A welding robot's forearm turns about its own length and carries a wrist at its front end. 500 a year, IP54.

Datum: roll axis; lengths run forward from the elbow axis, left and right are as seen from the front (mm).
- Roll reducer: ring pilot 142, twelve M5 on 131, seat at 143, forearm from 140 on.
- Bend axis: crosswise, at 670. Reducer hub pilot 65, eight M3 on 58, seat 80 left, entered from the right. Behind it a 35 × 47 × 7 bearing carries the belt pulley. A seal 80 × 90 × 5 runs on the reducer's ring.
- Wrist: bends 130° either way from straight ahead, close beside the nose. Its face is 60 left; between 56 and 103 from the bend axis it reaches 72 left.
- Two motors, 60 square and 105 long, lie crosswise with faces 76 and 87 left. Each sits on a 64 × 98 plate with four M4 on 40 × 82.
- Their belts run to the bend axis, 280 and 360 between centres, inner edges 92 and 106 left.
- Load: a 3 kg wrist at the bend axis and 6 kg another 200 ahead.
- Leads enter along the roll axis.

The forearm has to be wide where it holds two motors and slim at the wrist, with machined seats at both ends. A sand casting in A356 gives that in one light piece.

Strength doesn't govern. At 520 mm the load gives 9.81×(6×0.35 + 3×0.15) = 25 N m. The 6.5 mm side wall alone, about 124 mm high, takes that at 1.5 MPa while it stands upright. Rolled a quarter turn it lies flat, with a section modulus of 124×6.5²/6 = 873 mm³, and alone would see 29 MPa, still under a fifth of the 165 MPa at which A356-T6 yields. Room and casting thickness set the sizes.

The left side is open from behind the motors to the nose and milled flat 104 mm from the axis, so that belts and pulleys go on from outside. Two 12 mm inner walls carry the motor plates, one 11 mm further out, to follow its belt. An opening on the right gives access to the motors' rear ends.

The bend reducer's pilot and the bearing seat are bored to H6 in one set-up, because pulley shaft and reducer share one axis.

CAD program (CadQuery, mm):

```python
"""Forearm. The roll axis is Y, with y = 0 over the elbow axis. Forward is -Y, left is -X and up is +Z."""

import math
import cadquery as cq

FOREARM_LENGTH = 670
PITCH = {3: 0.5, 4: 0.7, 5: 0.8, 6: 1, 8: 1.25, 10: 1.5, 16: 2}
CLEARANCE = {3: 3.4, 4: 4.5, 5: 5.5, 6: 6.6, 8: 9, 10: 11, 16: 18}
COUNTERBORE = {3: 6, 4: 8, 5: 10, 6: 11, 8: 15}
STOCK = 3
DRAFT = 1.5
DRILL_POINT = 118

# strain wave reducers; screws: count, circle, first angle
ROLL_RING, ROLL_RING_SCREWS = 142, (12, 131, 15)
WRIST_RING, WRIST_HUB, WRIST_HEIGHT, WRIST_HUB_SCREWS = 80, 65, 25, (8, 58, 22.5)
BEND_BEARING = (35, 47, 7)
END_PLAY = 0.1
BALL_FLOAT = 0.3


def sense(side):
    return 1 if side[0] == "+" else -1


def spot(axis, level, at=(0, 0)):
    return (level, at[0], at[1]) if axis[-1] == "X" else (at[0], level, at[1])


def polar(radius, angle, at=(0, 0)):
    return at[0] + radius * math.cos(math.radians(angle)), at[1] + radius * math.sin(math.radians(angle))


def ring(count, circle, first=0, at=(0, 0)):
    return [polar(circle / 2, first + 360 * k / count, at) for k in range(count)]


def corners(half_a, half_b, at=(0, 0)):
    return [(at[0] + a * half_a, at[1] + b * half_b) for a, b in ((1, 1), (-1, 1), (-1, -1), (1, -1))]


def panel(a0, a1, b0, b1, radius):
    """The four discs of a rectangle with round corners."""
    return [(a1 - radius, b1 - radius, radius), (a0 + radius, b1 - radius, radius), (a0 + radius, b0 + radius, radius), (a1 - radius, b0 + radius, radius)]


def across(axis, level):
    """The workplane across X or Y at a level."""
    return cq.Workplane({"X": "YZ", "Y": "XZ"}[axis], origin=spot(axis, level))


def reach(axis, start, end):
    """The extrusion from start to end; the normal of XZ is -Y."""
    return end - start if axis == "X" else start - end


def prism(axis, start, end, discs):
    """A solid with the outline that a band takes round discs (a, b, radius), listed anticlockwise."""
    pairs = list(zip(discs, discs[1:] + discs[:1]))
    normals = [math.degrees(math.atan2(q[1] - p[1], q[0] - p[0]) - math.acos((p[2] - q[2]) / math.dist(p[:2], q[:2]))) for p, q in pairs]
    outline = across(axis, start).moveTo(*polar(discs[0][2], normals[0], discs[0]))
    for (_, disc), angle, following in zip(pairs, normals, normals[1:] + normals[:1]):
        sweep = (following - angle) % 360
        outline = outline.lineTo(*polar(disc[2], angle, disc))
        outline = outline.threePointArc(polar(disc[2], angle + sweep / 2, disc), polar(disc[2], following, disc))
    return outline.close().extrude(reach(axis, start, end))


def rod(axis, start, end, d, *points):
    return across(axis, start).pushPoints(list(points) or [(0, 0)]).circle(d / 2).extrude(reach(axis, start, end))


def lathed(side, level, half, at=(0, 0)):
    """A solid of revolution that is sunk from a face, from its half section: (radius, depth)."""
    points = [(r, level - sense(side) * s) for r, s in half]
    end = (0, 1)
    if side[-1] == "X":
        points, end = [(b, a) for a, b in points], (1, 0)
    return cq.Workplane("XY", origin=spot(side, 0, at)).polyline(points).close().revolve(360, (0, 0), end)


def block(x0, x1, y0, y1, z0, z1):
    return cq.Workplane("XY", origin=(x0, y0, z0)).box(x1 - x0, y1 - y0, z1 - z0, centered=False)


def section(x, y0, y1, z0, z1, n, mid, slope):
    """The outline across the forearm at x from the elbow: y0 to y1 wide at height mid, z0 to z1 high. n: 2 an ellipse, 6 nearly square. Both halves lean in from mid by the draft."""
    y, half, edges = (y0 + y1) / 2, (y1 - y0) / 2, []
    for high in (z1 - mid, z0 - mid):
        lean = min(slope * abs(high), 0.6 * half)
        turns = [k * math.pi / 400 for k in range(401)]
        rise = [abs(math.sin(t)) ** (2 / n) if 0 < k < 400 else 0 for k, t in enumerate(turns)]
        fine = [cq.Vector(y + (half - lean * r) * math.copysign(abs(math.cos(t)) ** (2 / n), math.cos(t)), -x, mid + high * r) for t, r in zip(turns, rise)]
        run = [0]
        for a, b in zip(fine, fine[1:]):
            run.append(run[-1] + (b - a).Length)
        points = [fine[0]]
        for k in range(1, 12):
            s = run[-1] * k / 12
            i = sum(r <= s for r in run) - 1
            points.append(fine[i] + (fine[i + 1] - fine[i]) * ((s - run[i]) / (run[i + 1] - run[i])))
        points.append(fine[-1])
        ways = [cq.Vector(-lean, 0, side * high).normalized() * (run[-1] / 12) for side in (1, -1)]
        edges.append(cq.Edge.makeSpline(points, tangents=ways, parameters=list(range(13)), scale=False))
    return cq.Wire.assembleEdges(edges)


def closing(row, depth):
    """Rows that close the front end over depth, as a barrel."""
    x, y0, y1, z0, z1, n, mid = row
    return [(x - depth * (1 - math.sqrt(1 - f * f)), y0, y1, mid + (z0 - mid) * f, mid + (z1 - mid) * f, n, mid)
            for f in (1, 0.99, 0.97, 0.93, 0.87, 0.8, 0.7, 0.6, 0.5, 0.4, 0.3, 0.2, 0.12)]


def evened(rows, fewest):
    """Rows at even steps, on curves that pass through the given ones and never overshoot them."""
    steps = [math.hypot(b[0] - a[0], max(abs(v - u) for u, v in zip(a[1:5], b[1:5]))) for a, b in zip(rows, rows[1:])]
    rates = [[(v - u) / h for u, v in zip(a, b)] for a, b, h in zip(rows, rows[1:], steps)]
    slopes = [rates[0], *([2 * p * q / (p + q) if p * q > 0 else 0 for p, q in zip(a, b)] for a, b in zip(rates, rates[1:])), rates[-1]]
    out, count = [], min(max(round(sum(steps) / 15), fewest), 40)
    for i in range(count):
        s, k = i * sum(steps) / (count - 1), 0
        while k < len(steps) - 1 and s > steps[k]:
            s, k = s - steps[k], k + 1
        t, h = s / steps[k], steps[k]
        out.append([(1 + 2 * t) * (1 - t) ** 2 * a + t * (1 - t) ** 2 * h * p + t * t * (3 - 2 * t) * b + t * t * (t - 1) * h * q for a, b, p, q in zip(rows[k], rows[k + 1], slopes[k], slopes[k + 1])])
    return out


def sculpted(rows, depth, wall=0.0):
    """A smooth solid through rows (x, y0, y1, z0, z1, n, mid), parted at mid and closed over depth at its front. With wall: the room inside it."""
    def slope(k, i):
        a, b = rows[max(k - 1, 0)], rows[min(k + 1, len(rows) - 1)]
        return (b[i] - a[i]) / (b[0] - a[0])

    inner = [(r[0], *(r[i] + wall * math.hypot(1, slope(k, i)) * (1 if i % 2 else -1) for i in range(1, 5)), *r[5:]) for k, r in enumerate(rows)]
    first = (inner[0][0] + wall, *inner[0][1:])
    last = (inner[-1][0] - wall, *inner[-1][1:])
    even = evened([first, *inner[1:-1], *closing(last, depth - wall)], 20)
    near = [(even[max(k - 1, 0)], even[min(k + 1, len(even) - 1)]) for k in range(len(even))]
    steep = [min(math.hypot(1, max(abs(b[1] - a[1]), abs(b[2] - a[2])) / (b[0] - a[0])), 4) for a, b in near]
    return cq.Workplane(obj=cq.Solid.makeLoft([section(*r, math.tan(math.radians(DRAFT)) * s) for r, s in zip(even, steep)]))


def seat(side, level, d, depth, at=(0, 0), lead=0.5):
    """A round seat with a chamfered mouth, sunk from a face."""
    return lathed(side, level, [(0, 0), (d / 2 + lead, 0), (d / 2, lead), (d / 2, depth), (0, depth)], at)


def tapped(side, level, points, thread, depth):
    """Blind tapped holes, with the drilled holes below the threads."""
    drill = math.ceil(round(10 * (thread - PITCH[thread]), 3)) / 10
    drill_depth = depth + 3 * PITCH[thread]
    tip = drill_depth + drill / 2 / math.tan(math.radians(DRILL_POINT / 2))
    half = [(0, 0), (thread / 2, 0), (thread / 2, depth), (drill / 2, depth), (drill / 2, drill_depth), (0, tip)]
    return cq.Workplane(obj=cq.Compound.makeCompound([lathed(side, level, half, at).val() for at in points]))


def zero_notch(axis, level, angle, inner, outer, at=(0, 0), width=6, depth=5):
    """One of the two notches that face each other across a joint. At the axis's zero a gauge key of their width drops into both"""
    return prism(axis, level - depth, level + STOCK + 1, [(*polar(radius, angle, at), width / 2) for radius in (inner, outer)])


FOREARM_FACE = -140
ROLL_RING_FACE = FOREARM_FACE - 3
NOSE_AT, NOSE_FACE, NOSE_R = (-FOREARM_LENGTH, 0), -62, 50
BEND_RING_FACE, BEND_SEAL = -55, (90, 5)
BEND_HUB_FACE = BEND_RING_FACE - WRIST_HEIGHT
NOSE_SCREW_SEAT, NOSE_WALL = BEND_HUB_FACE - 7, BEND_HUB_FACE - 9  # the wall's last part is the shoulder of the input's bearing
COVER_SEAT = -104
COVER_REAR = -248
BEND_WALL, TWIST_WALL, WALL_STEP, MOTOR_WALL_THICKNESS = -76, -87, -350, 12  # the twist motor stands further out, as its belt does
LEAD_CLAMP_AT, LEAD_CLAMP_PAD, LEAD_CLAMP_SEAT = (-235, 0), 44, 55
PULLEY_TEETH = 28
BELT_PITCH = 5
BEND_BELT = 700
TWIST_BELT = 860
BEND_SPAN, TWIST_SPAN = ((belt - PULLEY_TEETH * BELT_PITCH) / 2 for belt in (BEND_BELT, TWIST_BELT))
BEND_MOTOR_AT, TWIST_MOTOR_AT = polar(BEND_SPAN, -2.5, NOSE_AT), polar(TWIST_SPAN, -3.5, NOSE_AT)
MOTOR_SEATS = [(BEND_WALL, BEND_MOTOR_AT), (TWIST_WALL, TWIST_MOTOR_AT)]
FOREARM_ROWS = [(-FOREARM_FACE - STOCK, -87, 87, -88, 96, 2.1, 0), (170, -87, 87, -88, 96, 2.1, 0), (205, -95, 78, -94, 91, 2.4, 0), (250, -118, 54, -104, 82, 3.2, 0), (300, -124, 43, -104, 76, 4, 0),
                (360, -124, 42, -97, 72, 4.2, 0), (420, -124, 38, -85, 68, 4.2, 0), (470, -124, -5, -74, 64, 4.2, 0), (520, -124, -53, -64, 60, 4.5, 0), (575, -124, -74, -56, 56, 5, 0),
                (630, -124, -75, -53, 53, 5, 0), (FOREARM_LENGTH + 53, -124, -75, -53, 53, 5, 0)]
FOREARM_WALL = 6.5
SIDE_SEAT, SIDE_PAD = 46, [(-310, 0, 55), (-370, 0, 55)]
SIDE_OPENING = [(y, z, r - 14) for y, z, r in SIDE_PAD]
SIDE_SCREWS = [polar(48, angle, SIDE_PAD[k]) for k, angles in enumerate(((-90, 0, 90), (90, 180, 270))) for angle in angles]
BELT_COVER_SCREWS = [(-266, 50), (-266, -70), (-440, 46), (-440, -58), (-560, 42), (-560, -43), polar(42, 135, NOSE_AT), polar(42, 225, NOSE_AT)]
BELT_COVER_OUTLINE = [(COVER_REAR - 10, 85, 10), (-FOREARM_LENGTH, 0, 62), (-330, -60, 52), (COVER_REAR - 10, -100, 10)]
HUB_SCREWS = ring(*WRIST_HUB_SCREWS, at=NOSE_AT)
FOREARM_LEFT = [
    prism("X", COVER_SEAT, COVER_SEAT - 21, BELT_COVER_OUTLINE),  # cover seat
    tapped("-X", COVER_SEAT, BELT_COVER_SCREWS, 4, 10),  # cover screws
    *[prism("X", wall, wall - STOCK - 1, panel(y - 37, y + 37, z - 51, z + 51, 10)) for wall, (y, z) in MOTOR_SEATS],  # motor plate seats
    *[rod("X", wall, wall + MOTOR_WALL_THICKNESS + 1, 4, *corners(20, 41, at)) for wall, at in MOTOR_SEATS],  # motor plate screws, tapped through
    rod("X", NOSE_WALL, NOSE_WALL - STOCK - 1, 2 * 34, NOSE_AT),  # face beside the pulley
    rod("X", NOSE_WALL, NOSE_SCREW_SEAT, COUNTERBORE[3], *HUB_SCREWS)]  # screw head seats
FOREARM_RIGHT = [
    rod("X", NOSE_FACE, NOSE_FACE + STOCK + 1, 2 * (NOSE_R + 3), NOSE_AT),  # nose face
    seat("+X", NOSE_FACE, *BEND_SEAL, NOSE_AT),  # seal seat
    rod("X", NOSE_FACE - BEND_SEAL[1], BEND_HUB_FACE + 3, WRIST_RING + 4, NOSE_AT),  # reducer room
    seat("+X", BEND_HUB_FACE + 3, WRIST_HUB, 3, NOSE_AT),  # reducer pilot
    rod("X", BEND_HUB_FACE, BEND_HUB_FACE - 11, BEND_BEARING[1] - 3, NOSE_AT),  # input passage
    seat("+X", BEND_HUB_FACE, BEND_BEARING[1] + 0.01, BALL_FLOAT + BEND_BEARING[2] + END_PLAY, NOSE_AT),  # bearing seat
    zero_notch("X", NOSE_FACE, 90, NOSE_R - 1, NOSE_R + 4, NOSE_AT, 4, 3),
    rod("X", LEAD_CLAMP_SEAT + 12, LEAD_CLAMP_SEAT, 12, LEAD_CLAMP_AT),  # lead clamp screw seat
    rod("X", LEAD_CLAMP_SEAT, LEAD_CLAMP_PAD, CLEARANCE[5], LEAD_CLAMP_AT),  # lead clamp screw
    rod("X", BEND_HUB_FACE, BEND_HUB_FACE - 11, CLEARANCE[3], *HUB_SCREWS),  # reducer hub screws
    prism("X", SIDE_SEAT, SIDE_SEAT + 12, [(y, z, r + 2) for y, z, r in SIDE_PAD]),  # motor cover seat
    tapped("+X", SIDE_SEAT, SIDE_SCREWS, 4, 8)]  # motor cover screws
FOREARM_AFT = [
    rod("Y", FOREARM_FACE, FOREARM_FACE + STOCK + 1, 2 * 99),  # rear face
    seat("+Y", FOREARM_FACE, ROLL_RING, FOREARM_FACE - ROLL_RING_FACE),  # reducer pilot
    tapped("+Y", ROLL_RING_FACE, ring(*ROLL_RING_SCREWS), 5, 14),  # reducer ring screws
    zero_notch("Y", FOREARM_FACE, 90, 88, 102)]


def forearm_skin():
    skin = (
        sculpted(FOREARM_ROWS, 53)
        .union(rod("X", -100, NOSE_FACE + STOCK, 2 * NOSE_R, NOSE_AT))
        .union(prism("X", 0, SIDE_SEAT + STOCK, SIDE_PAD))
    )
    # fillet where the motor cover's pad meets the body
    around_pad = cq.selectors.BoxSelector((0, -430, -60), (SIDE_SEAT + 8, -250, 60), boundingbox=True)
    skin = skin.edges("%BSPLINE").edges(around_pad).fillet(3)
    return skin.cut(prism("X", COVER_SEAT - STOCK, -140, [(y - STOCK, z, r) for y, z, r in BELT_COVER_OUTLINE]))


def forearm_room():
    room = (
        sculpted(FOREARM_ROWS, 53, FOREARM_WALL)
        .cut(block(-140, 140, FOREARM_FACE - 24, 0, -140, 140))  # rear flange
        .cut(block(-140, COVER_SEAT + 9, COVER_REAR - 12, COVER_REAR + 14, -140, 140))  # rear sill of the belt opening
        .cut(block(BEND_WALL - STOCK, BEND_WALL + MOTOR_WALL_THICKNESS, -432, WALL_STEP + 4, -140, 140))
        .cut(block(TWIST_WALL - STOCK, TWIST_WALL + MOTOR_WALL_THICKNESS, WALL_STEP - 2, -255, -140, 140))
        .cut(rod("X", LEAD_CLAMP_PAD, 80, 22, LEAD_CLAMP_AT))
        .cut(rod("X", NOSE_WALL - 1, -60, 2 * NOSE_R + 8, NOSE_AT))
        .cut(rod("X", NOSE_WALL - STOCK, NOSE_WALL, WRIST_HUB, NOSE_AT))
        .cut(prism("X", SIDE_SEAT - 13, 70, [(y + back, z, r - 1) for (y, z, r), back in zip(SIDE_PAD, (12, 0))]))  # the motor cover's seat, run on under the rising wall
    )
    for y, z in BELT_COVER_SCREWS:  # screw bosses, run out into the wall
        out = (z / 3.5 if y < -FOREARM_LENGTH else 0) * (1 if z < 0 else -1)
        room = room.cut(prism("X", -140, COVER_SEAT + 16, [(y, z, 6), (y + out, z + math.copysign(abs(out) or 24, z), 8)]))
    for _, (y, z) in MOTOR_SEATS:
        room = room.union(prism("X", TWIST_WALL - 6, BEND_WALL + 16, panel(y - 34, y + 34, z - 32, z + 32, 6)))
    nose = (
        rod("X", BEND_HUB_FACE + 6, NOSE_FACE + 5, 2 * 39, NOSE_AT)
        .edges("<X")
        .fillet(3)
        .union(rod("X", NOSE_WALL - 8, NOSE_FACE + 5, 2 * 17, NOSE_AT))
    )
    return (
        room.union(prism("X", 20, SIDE_SEAT + 5, SIDE_OPENING))
        .union(rod("Y", FOREARM_FACE + 5, FOREARM_FACE - 30, 100))
        .union(nose)
    )


forearm = forearm_skin().cut(forearm_room())
for tool in (*FOREARM_LEFT, *FOREARM_RIGHT, *FOREARM_AFT):
    forearm = forearm.cut(tool)

result = forearm
```
